Our robot smiles by moving the corners of a soft silicone mask. This piece moves the right corner from a micro servo, 8 degrees up and down.

Datum: the servo's axis, at the face of its disc. The disc is 12 mm across, with two M2 threads on an 8 mm circle, in line fore and aft, and it faces the middle of the head. The corner of the mouth lies 37 mm forward, 9.8 mm outward and level with the axis. The mask's boss starts 3 mm ahead of that point. Its pocket has a 3.4 mm neck and, from 4.6 mm ahead, a 7.4 mm chamber 1.6 mm long. The mask is pushed and pulled, and comes off by hand.

The servo's case starts 7 mm outward of the disc's face and reaches 16.7 mm forward. Its front ear, with the head of a screw on it, starts 9.3 mm outward and reaches 21.5 mm forward. It stalls at 0.6 N m. Two a year.

The lever has to start on the inner side of the disc and end almost 10 mm outward, round the front of the servo. At two a year, a shape that curves in space is best printed, and PA12 is tough enough to be buttoned in and out of a mask.

A flat arm, 2.5 mm thick, lies on the disc under two M2 screws and runs 21 mm forward, past the case. There a 5.4 mm round bar takes over and curves outward to the corner of the mouth.

It ends in a 6 mm ball, which gives the mask a smooth stop. In front stands a button: a 3 mm neck and a head 7 mm across and 1.2 mm thick. That leaves 0.2 mm of play all round in the pocket, and the soft boss stretches over it.

The stalled servo pushes with 0.6 / 0.037 = 16 N. At its root, 16 mm back, the bar sees about 17 MPa, and the arm's twist adds 15.

The model, in CadQuery:

```python
"""Mouth lever right. The origin is the middle of the axis that the head nods about; the face looks to -y, and z is up.
The brief's datum, the servo's axis at the face of its disc, lies at (-16.2, -56, -20), and outward is -x."""

import math
import cadquery as cq

CLEAR = {2: 2.4, 3: 3.4, 4: 4.5, 5: 5.5, 6: 6.6}  # clearance holes
MICRO = dict(disc=(12, 13.8, 2.5), pcd=8)  # micro servo
SIDE_X = 30
CRANK_T = 2.5
MOUTH_SERVO = (-56, -20)
MOUTH_LINE = [(15, -77, -20), (24, -85, -20), (26, -93, -20)]
SKIN_BALL = 6
SKIN_BUTTON = (3, 1.8, 7, 1.2)


def strut(d, points):
    """A round bar that curves through the points."""
    path = cq.Edge.makeSpline([cq.Vector(*p) for p in points])
    start = cq.Plane(origin=points[0], normal=path.tangentAt(0))
    return cq.Workplane(start).circle(d / 2).sweep(cq.Workplane(obj=path))


def skin_button(end):
    """Stands forward from the end of a lever."""
    neck, length, head, t = SKIN_BUTTON
    return (
        cq.Workplane("XZ", origin=end)
        .circle(neck / 2)
        .extrude(SKIN_BALL / 2 + length)
        .faces("<Y")
        .workplane()
        .circle(head / 2)
        .extrude(t)
    )


FACE_DISC_X = SIDE_X - MICRO["disc"][1]


def crank(axis, end_y):
    """The plate on the servo's disc, which narrows towards the start of the strut."""
    r0, r1 = MICRO["disc"][0] / 2 + 0.5, 3
    reach = axis[0] - end_y
    s = (r0 - r1) / reach
    c = math.sqrt(1 - s**2)
    return (
        cq.Workplane("YZ", origin=(FACE_DISC_X - CRANK_T, *axis))
        .moveTo(-r0 * s, -r0 * c)
        .threePointArc((r0, 0), (-r0 * s, r0 * c))
        .lineTo(-reach - r1 * s, r1 * c)
        .threePointArc((-reach - r1, 0), (-reach - r1 * s, -r1 * c))
        .close()
        .pushPoints([(MICRO["pcd"] / 2, 0), (-MICRO["pcd"] / 2, 0)])
        .circle(CLEAR[2] / 2)
        .extrude(CRANK_T)
    )


def make_skin_lever(axis, line):
    """A lever on a micro servo's disc, whose button takes the mask along."""
    x, y, z = line[0]
    boss = cq.Workplane("YZ", origin=(x - 2.5, y, z)).circle(7 / 2).extrude(5)
    ball = cq.Workplane("XY", origin=line[-1]).sphere(SKIN_BALL / 2)
    return (
        crank(axis, y)
        .union(strut(5.4, line))
        .union(boss)
        .union(ball)
        .union(skin_button(line[-1]))
    )


def make_mouth_lever_left():
    return make_skin_lever(MOUTH_SERVO, MOUTH_LINE)


result = make_mouth_lever_left().mirror("YZ")
```
